- A paper cutter's hand lever swings through a slit in the top of its housing. This part forms the slit's front edge and closes the gap between it and the frame plate.
- Datum: the frame plate's top left corner, on its rear face.
- Frame plate: two M4 threads, 8 mm down, at 10.5 and 46.5 mm to the right.
- Lever: 10 mm thick, its front face 11.5 mm behind the datum. It must pass freely without leaving a gap for a finger.
- Housing top beside the slit: 4 mm above the datum.
- Room sideways: from 1.5 mm left of the datum to 60.5 mm right.
- Room below: the lever's hub turns up to 27 mm below the datum.
- Load: a hand leaning on it. Indoors.
- Quantity: 3,000 a year.

A small angle of 1.5 mm DC01 sheet does this, laser-cut, bent once and painted white. One leg lies on the frame's rear face. The other reaches back 10.6 mm, which leaves 0.9 mm to the lever: free running, but no room for a finger.

The upper face stands 4 mm above the frame, level with the housing beside it. The guard is 59 mm long, so it clears the housing at both ends. The upright leg ends 15 mm below the frame's top edge. That gives the two 4.5 mm screw holes metal on all sides and stays 12 mm above the lever's hub. The holes also lie more than 6 mm from the bend, so bending does not distort them.

The part in OpenSCAD (millimetres):

```openscad
/*
Finger guard. The front edge of the lever's slit.

Seen from the cutter's front, x runs to the right, y to the rear and z up.
The datum, the frame plate's top left corner on its rear face, lies at (-256.5, 30, 118).
*/

$fn = 96;

WIDTH = 520;
HALF = WIDTH / 2;
PLATE = 5;
FRAME_Y = 25;
FRAME_BACK = FRAME_Y + PLATE;
ROOT_Y = 46.5;
ROOT_T = 10;
THIN = 1.5;
HOOD_Z = 122;
SLIT_X = -196;
SLIT_YS = [ROOT_Y - ROOT_T / 2 - 0.9, ROOT_Y + ROOT_T / 2 + 0.9];
GUARD_XS = [4 - HALF, SLIT_X - 1];
GUARD_LOW = 103;
GUARD_SCREWS = [[-246, 110], [-210, 110]];
CLEAR_4 = 4.5;

inner_y = FRAME_BACK + THIN;
inner_z = HOOD_Z - THIN;

function arc(centre, r, from, to, steps = $fn / 4) = [
    for (i = [0 : steps])
        let (a = from + (to - from) * i / steps)
        centre + r * [cos(a), sin(a)]
];

// A sheet that is bent at an inner radius THIN
module guard() {
    bend = [inner_y + THIN, inner_z - THIN];

    translate([GUARD_XS[0], 0, 0])
        rotate([90, 0, 90])
            linear_extrude(GUARD_XS[1] - GUARD_XS[0])
                polygon(concat(
                    [[FRAME_BACK, GUARD_LOW]],
                    arc(bend, 2 * THIN, 180, 90),
                    [[SLIT_YS[0], HOOD_Z], [SLIT_YS[0], inner_z]],
                    arc(bend, THIN, 90, 180),
                    [[inner_y, GUARD_LOW]]
                ));
}

module screws() {
    for (p = GUARD_SCREWS)
        translate([p[0], 0, p[1]])
            rotate([-90, 0, 0])
                cylinder(d = CLEAR_4, h = FRAME_BACK + 2 * THIN);
}

difference() {
    guard();
    screws();
}
```
